This part joins a robotic hand's palm frame to an arm's flange or a battery pack. Datum: top centre of the flange face is (0, 0, 2); x runs into the hand, z up.

- Flange: four M3 screws at y ±10, z -12 and -32; a 15.7 mm register 1.2 mm high and a 9.7 mm cable tube that runs through the block, both centred at z -22.
- Frame: a flat shelf at z -38, y -7 to 11. It has 3.2 mm holes at (x, y) (4.5, ±3.3), (21, -3.3), (21, 7) and 2.52 mm dowel holes at (12, 7.5), (14.5, -3.5).
- Circuit board: underside at z -3, 2.2 mm holes at (13.5, -7), (13.5, 11).
- Collar round the block, 30.4 mm wide inside, over its top at z 2: 4.4 mm holes at (4.2, ±9.5).
- Load: four fingertips press 15 N each, 188 mm ahead of the flange.
- Indoor use; 100 a year.

The block has to turn a flat shelf into an upright flange and keep the two square. I mill it from 6061-T6 and anodise it black; at 100 a year a casting tool is not worth making.

The flange is a plate 30 x 40 x 9 mm, thick enough for M3 threads 6 mm deep. A foot 6 mm thick runs 24.5 mm back along the shelf to reach all its holes. The fingertips' 60 N makes about 10.5 N m at the foot. Over the 16.5 mm between the screw rows that is 640 N, or 320 N a screw.

Two dowels, pressed into 2.485 mm holes, set the position, so the screws only clamp. The register is a recess 1.5 mm deep, so the flange seats on its face and not on the spigot. Two lugs 5 mm wide reach out under the circuit board and take its screws.

CAD program (build123d, mm):

```python
"""Wrist block. The wrist face: four M3, a register and the cable opening. A long foot is dowelled and screwed to the frame, and two lugs carry the main board."""

import math
from build123d import *

ROOTS = {  # first axis of each digit: place and splay
    "index": ((96, 31.5, -5), 4), "middle": ((93.5, 10, -1), 0), "ring": ((89.5, -12.5, -1), -4),
    "little": ((82, -34, -5), -8), "thumb": ((37, 29, -24), 90)}
PITCHES = {1.6: 0.35, 2: 0.4, 2.5: 0.45, 3: 0.5, 4: 0.7}
FOOT_Z = -17.5
FRAME_T = 3
SHELF_LOW, SHELF_T = ROOTS["thumb"][0][2] + FOOT_Z - FRAME_T, 6.5  # underside and thickness of the palm frame's shelf, which bears 150 MPa when four fingers press with 15 N
NECK_Y = (-7, 11)
WRIST_LOW = SHELF_LOW + SHELF_T
WRIST_L, WRIST_HALF, WRIST_TOP, WRIST_BORE, WRIST_BORE_Z, WRIST_SPIGOT = 9, 15, 2, 10, -22, (16, 1.5)
WRIST_FACE = [(y, z) for y in (-10, 10) for z in (-12, -32)]  # four M3 on a 20 mm square
WRIST_FEET, WRIST_DOWELS = [(4.5, -3.3), (4.5, 3.3), (21, -3.3), (21, 7)], [(12, 7.5), (14.5, -3.5)]
WRIST_FOOT_L = 24.5
WRIST_FOOT_T = 6
DOWEL_HOLES = (2.485, 2.52)
BOARD_LUG = (5, 4, 7)
COLLAR_SCREWS = [(4.2, -9.5), (4.2, 9.5)]
MAIN_Z = -3
MAIN_SCREWS = [(13.5, -7), (13.5, 11)]
CUT = Mode.SUBTRACT


def front(x):
    """Sketch plane (y, z) at x; it extrudes toward +x."""
    return Plane.YZ.offset(x)


def plan(z):
    """Sketch plane (x, y) at z; it extrudes toward +z."""
    return Plane.XY.offset(z)


def closed(corners):
    """A face from corners that are a point, the three points of an arc, or more on a spline, joined by lines."""
    edges = []
    for this, following in zip(corners, corners[1:] + corners[:1]):
        if len(this) > 2:
            edges.append(Edge.make_three_point_arc(*this) if len(this) == 3 else Edge.make_spline(this))
        if (following[0] - this[-1]).length > 1e-6:
            edges.append(Edge.make_line(this[-1], following[0]))
    face = Face(Wire(edges))
    return face if face.normal_at().Z > 0 else -face


def outline(points, radius=0):
    """A polygon; a third number rounds that corner."""
    corners = []
    for before, this, after in zip(points[-1:] + points[:-1], points, points[1:] + points[:1]):
        p, r = Vector(this[:2]), this[2] if len(this) > 2 else radius
        u, v = (Vector(before[:2]) - p).normalized(), (Vector(after[:2]) - p).normalized()
        half = math.radians(u.get_angle(v)) / 2
        corners.append([p + u * (r / math.tan(half)), p + (u + v).normalized() * (r / math.sin(half) - r), p + v * (r / math.tan(half))] if r else [p])
    return closed(corners)


def rectangle(u0, u1, v0, v1, radius=0):
    return outline([(u0, v0), (u1, v0), (u1, v1), (u0, v1)], radius)


def disc(u, v, d):
    return Face(Wire.make_circle(d / 2, Plane((u, v, 0))))


def turned(profile, at=(0, 0, 0), axis=(0, 0, 1), mode=Mode.ADD):
    """Revolves a profile of (radius, length) about an axis."""
    revolve(Plane(at, z_dir=axis).location * (Plane.XZ * outline(profile)), Axis(at, axis), mode=mode)


def bore(at, into, d, depth, lead=0):
    """A flat-bottomed hole, with a lead-in chamfer if asked."""
    mouth = [(d / 2 + lead, 0), (d / 2, lead)] if lead else [(d / 2, 0)]
    turned([(0, 0), *mouth, (d / 2, depth), (0, depth)], at, into, CUT)


def tap(holes):
    """Tapped holes (at, into, size, depth), each with its tap drill's run-out."""
    for at, into, d, depth in holes:
        core, deep = (d - PITCHES[d]) / 2, depth + 2 * PITCHES[d]
        turned([(0, 0), (d / 2, 0), (d / 2, depth), (core, depth), (core, deep), (0, deep + core * math.tan(math.radians(20)))], at, into, CUT)


WRIST_TAPS = [*(((0, y, z), (1, 0, 0), 3, 6) for y, z in WRIST_FACE), *(((x, y, WRIST_LOW), (0, 0, 1), 3, 7) for x, y in WRIST_FEET),
              *(((x, y, WRIST_TOP), (0, 0, -1), 4, 8.2) for x, y in COLLAR_SCREWS), *(((x, y, MAIN_Z), (0, 0, -1), 2, 5) for x, y in MAIN_SCREWS)]

wide, high, long = BOARD_LUG
with BuildPart() as part:
    extrude(front(0) * rectangle(-WRIST_HALF, WRIST_HALF, WRIST_LOW, WRIST_TOP, 2), WRIST_L)
    extrude(front(0) * rectangle(*NECK_Y, WRIST_LOW, WRIST_LOW + WRIST_FOOT_T), WRIST_FOOT_L)
    extrude([front(WRIST_L) * rectangle(y - wide / 2, y + wide / 2, MAIN_Z - high, MAIN_Z) for _, y in MAIN_SCREWS], long)
    bore((0, 0, WRIST_BORE_Z), (1, 0, 0), *WRIST_SPIGOT, 0.3)
    bore((WRIST_L, 0, WRIST_BORE_Z), (-1, 0, 0), WRIST_BORE, WRIST_L, 0.5)
    extrude([plan(WRIST_LOW) * disc(x, y, DOWEL_HOLES[0]) for x, y in WRIST_DOWELS], WRIST_FOOT_T, mode=CUT)
    tap(WRIST_TAPS)

result = part.part
```
